- Reaches across the front of the shin and carries the shin pad's plastic shell. One on each leg; four a year.
- Datum: the shin's centre line, at the pad's mid-height.
- Supporting arm: ends 68 mm outboard, where it is 54 mm high, centred on mid-height; front face 75 mm and rear face 53 mm ahead of the datum. A pocket in its front can be cut to suit this part, up to 14 mm deep.
- Three M5 screws come through the arm from behind: one 89 mm outboard at mid-height, two 75 mm outboard, 9 mm above and below.
- Shell: outer radius 68 mm about the datum, two M4 screws straight ahead, 9 mm above and below mid-height.
- Load: 500 N forward or backward at the datum.
- Keep the mass low, since it swings with the leg.

500 N at 68 mm from the arm's end makes 34 N m, and that has to pass through a joint only 14 mm deep. I mill the yoke from 7075-T6 with a tongue that fills the pocket, so the pocket's walls keep it from turning and three M5 screws hold it in. The tongue is weakest at its pair of screws, 75 mm from the load, where 27 mm of its height is left: 37,500 / (27 × 14² / 6) = 43 MPa at most.

Outside the pocket the section steps up to 22 mm, level with the arm's rear face. It thins toward the shin's centre as the moment falls, and ends as a 7 mm wall curved to the shell's 68 mm radius.

Seen from the front the yoke is widest in the middle. That makes room for an oval window, 54 x 44 mm, which saves roughly 85 g and leaves a bar above and below. The shape is symmetrical about mid-height, so one drawing serves both legs.

CAD program (FreeCAD, mm):

```python
"""Shin yoke, as it sits on the left leg: x outboard, y to the rear, z up from mid-height. The shin's centre line stands at SHIN_X, SHIN_Y, not at the origin."""

import math
import FreeCAD as App
import Part
from FreeCAD import Vector

PITCH = {2.5: 0.45, 3: 0.5, 4: 0.7, 5: 0.8, 6: 1, 8: 1.25, 12: 1.75}
LAYER_T = 5
SHELL_T = 3
PAD_T = 2 * LAYER_T  # a face and a lining of spacer fabric, sewn together
SHIN_X = -108
SHIN_Y = -9
SHIN_R = 60
ARM_H = 54
ARM_FRONT_Y = -84
ARM_T = 22
ARM_END_X = -40
TONGUE_T = 14
TONGUE_SCREWS = [(-19, 0), (-33, 9), (-33, -9)]
YOKE = [(-8, 10, 3.5), (-22, 10, 14), (-44, 27, 26), (-76, 33, 45), (-108, 17, 20), (-148, 17, 8)]  # x, half height, corner
YOKE_WINDOW_X, YOKE_WINDOW, YOKE_END_ANGLE, YOKE_SCREW_Z = -73, (54, 44), -130, 9

CUT_Y = ARM_FRONT_Y - 1  # cuts through the arm start just in front of it


def tap_blind(places, d, depth):
    """Tapped holes towards the front, with a tap drill that runs on past the thread."""
    way = Vector(0, -1, 0)
    holes = []
    for p in places:
        holes.append(Part.makeCylinder(d / 2, depth, p, way))
        holes.append(Part.makeCylinder((d - PITCH[d]) / 2, depth + 3 * PITCH[d], p, way))
    return holes


def outline(points, y):
    """A face at that y through (x, z, corner radius)."""
    corners = [Vector(x, y, z) for x, z, r in points]
    arcs = []
    for i, p in enumerate(corners):
        r = points[i][2]
        a = (corners[i - 1] - p).normalize()
        b = (corners[(i + 1) % len(corners)] - p).normalize()
        half = a.getAngle(b) / 2
        t = r / math.tan(half)
        middle = p + (a + b).normalize() * (r / math.sin(half) - r)
        arcs.append((p + a * t, middle, p + b * t))
    edges = []
    for i, (start, middle, end) in enumerate(arcs):
        edges.append(Part.Arc(start, middle, end).toShape())
        edges.append(Part.LineSegment(end, arcs[(i + 1) % len(arcs)][0]).toShape())
    return Part.Face(Part.Wire(edges))


def around_shin(r, angle):
    a = math.radians(angle)
    return Vector(SHIN_X + r * math.cos(a), SHIN_Y + r * math.sin(a), -ARM_H)


def shin_arc(r, start, end):
    return Part.Arc(around_shin(r, start), around_shin(r, (start + end) / 2), around_shin(r, end)).toShape()


YOKE_R = SHIN_R + PAD_T / 2 + SHELL_T
YOKE_OUTER_R = SHIN_Y - ARM_FRONT_Y
YOKE_SCREWS = [(SHIN_X, s * YOKE_SCREW_Z) for s in (1, -1)]

# plan, seen from above
step = ARM_END_X - 0.2
rear_angle = math.degrees(math.asin((ARM_FRONT_Y + ARM_T - SHIN_Y) / YOKE_R))
arm = Part.makePolygon([
    around_shin(YOKE_OUTER_R, -90),
    Vector(0, ARM_FRONT_Y, -ARM_H),
    Vector(0, ARM_FRONT_Y + TONGUE_T, -ARM_H),
    Vector(step, ARM_FRONT_Y + TONGUE_T, -ARM_H),
    Vector(step, ARM_FRONT_Y + ARM_T, -ARM_H),
    around_shin(YOKE_R, rear_angle),
])
plan = Part.Face(Part.Wire(arm.Edges + [
    shin_arc(YOKE_R, rear_angle, YOKE_END_ANGLE),
    Part.LineSegment(around_shin(YOKE_R, YOKE_END_ANGLE), around_shin(YOKE_OUTER_R, YOKE_END_ANGLE)).toShape(),
    shin_arc(YOKE_OUTER_R, YOKE_END_ANGLE, -90),
]))

# front view
yoke_front = outline(YOKE + [(x, -h, r) for x, h, r in YOKE[::-1]], CUT_Y)

center = Vector(YOKE_WINDOW_X, CUT_Y, 0)
ellipse = Part.Ellipse(center + Vector(YOKE_WINDOW[0] / 2, 0, 0), center + Vector(0, 0, YOKE_WINDOW[1] / 2), center)
window = Part.Face(Part.Wire([ellipse.toShape()]))

yoke = plan.extrude(Vector(0, 0, 2 * ARM_H))
yoke = yoke.common(yoke_front.extrude(Vector(0, -CUT_Y, 0)))
yoke = yoke.cut(window.extrude(Vector(0, -CUT_Y, 0)))
for hole in tap_blind([Vector(x, ARM_FRONT_Y + TONGUE_T, z) for x, z in TONGUE_SCREWS], 5, 9.5):
    yoke = yoke.cut(hole)
for x, z in YOKE_SCREWS:
    yoke = yoke.cut(Part.makeCylinder(4 / 2, ARM_T, Vector(x, CUT_Y, z), Vector(0, 1, 0)))

result = yoke.removeSplitter()
Part.show(result)
```
